A small aerosol canister stands upright beside the floor's front corner on a tunnel robot. This fixed half of a split clamp holds it; a loose front half closes it. Measure from the canister's axis (x outward, y rearward) and down from the floor's underside.

- Canister: 260 g, 13 N under shock. Neck 28 mm across, from 24 to 8 mm down; above that the body is 40 mm across and must not be gripped.
- Floor: two M4 threads, at (−33, 22) and (−21, 36), reached from below.
- Front half: meets this part on the plane y = 0, and is drawn on by one M4 screw at x −21, 16 mm down.
- The canister must leave forward with that one screw out.
- Room: x −50 to +25, y up to 50, less the inner rear corner: there a round tank plate, 104 mm in radius about (−95, 123), lies under the floor.
- Damp air. 60 a year.

Only the neck may be gripped, and the fixing points lie about 40 mm behind and inside it. I mill one piece of 6061 that joins the two, since a bracket plus a ring would add a joint for a 13 N load.

The rear half-ring is 42 mm outside, 28 mm inside and 16 mm high, the full height of the neck. The canister's shoulder can rest on its top face, so the weight doesn't depend on friction.

From the inner side a lug rises to a 6 mm tab under the floor, with two 4.5 mm holes. Around the body everything is cut back to 44 mm, which leaves 2 mm of air. The lug is still about 6 mm thick there. The moment is only 13 × 40 = 0.5 N m.

The lug also holds the M4 thread for the front half, 12 mm deep. Nothing lies ahead of y = 0, so the canister comes straight out. Powder coating protects the clamp. The bore and the M4 thread are masked: some 0.07 mm of powder on each side would narrow the bore to less than the neck's 28 mm.

CAD program (CadQuery, mm):

```python
"""Right cylinder clamp. The origin lies on the canister's axis at the bottom of its neck, 24 mm below the floor's underside; z runs up."""

import math
import cadquery as cq

FLOOR_Z = 355
CAN_D = 40
CAN_Z = 331
CAN_NECK_D = 28
CAN_NECK_H = 16
CLAMP_D = 42
CLAMP_TAB = 6
LUG_X = 32
PINCH_SCREW_X = 21
CLAMP_SCREWS = [(-33, 22), (-21, 36)]  # from the cylinder's axis
PITCH = {3: 0.5, 4: 0.7, 5: 0.8, 6: 1, 8: 1.25, 10: 1.5, 12: 1.75, 16: 2}
CLEAR = {3: 3.4, 4: 4.5, 5: 5.5, 6: 6.6, 8: 9, 12: 13.5}


def tapped(at, size, depth):
    """A blind thread of that depth, running aft; it is drilled three pitches deeper."""
    pitch = PITCH[size]
    r = round(size - pitch + 0.001, 1) / 2
    drill_depth = depth + 3 * pitch
    return (
        cq.Workplane("XY", origin=at)
        .polyline([(0, 0), (size / 2, 0), (size / 2, depth), (r, depth), (r, drill_depth), (0, drill_depth + 0.6 * r)])
        .close()
        .revolve(360, (0, 0), (0, 1))
    )


CLAMP_H, CLAMP_RELIEF_D = FLOOR_Z - CAN_Z, CAN_D + 4
SADDLE_BACK = [(0, CLAMP_D / 2, 0), (-12, 26, 8), (-LUG_X, 14, 5)]
SADDLE_TAB = [(0, CLAMP_D / 2, 0), (-6, 24, 5), (-19, 46, 6), (-44, 21, 6), (-LUG_X, 9, 5)]  # under the floor


def saddle(back, z, height):
    """The rear half of the clamp, with the lug on its inner side."""
    r = CLAMP_D / 2
    body = (
        cq.Workplane("XY", origin=(0, 0, z))
        .moveTo(r, 0)
        .threePointArc((r * math.sqrt(0.5), r * math.sqrt(0.5)), (0, r))
        .polyline([(x, y) for x, y, _ in back[1:]] + [(-LUG_X, 0)], includeCurrent=True)
        .close()
        .extrude(height)
    )
    for x, y, radius in back:
        if radius:
            corner = cq.selectors.NearestToPointSelector((x, y, z + height / 2))
            body = body.edges("|Z").edges(corner).fillet(radius)
    return body


neck = cq.Workplane("XY").circle(CAN_NECK_D / 2).extrude(CLAMP_H)
relief = (
    cq.Workplane("XY", origin=(0, 0, CAN_NECK_H))
    .circle(CLAMP_RELIEF_D / 2)
    .extrude(CLAMP_H - CAN_NECK_H)
)
clamp_holes = (
    cq.Workplane("XY", origin=(0, 0, CLAMP_H - CLAMP_TAB))
    .pushPoints(CLAMP_SCREWS)
    .circle(CLEAR[4] / 2)
    .extrude(CLAMP_TAB)
)

result = (
    saddle(SADDLE_BACK, 0, CLAMP_H)
    .union(saddle(SADDLE_TAB, CLAMP_H - CLAMP_TAB, CLAMP_TAB))
    .cut(neck)
    .cut(relief)
    .cut(clamp_holes)
    .cut(tapped((-PINCH_SCREW_X, 0, CAN_NECK_H / 2), 4, 12))
)
```
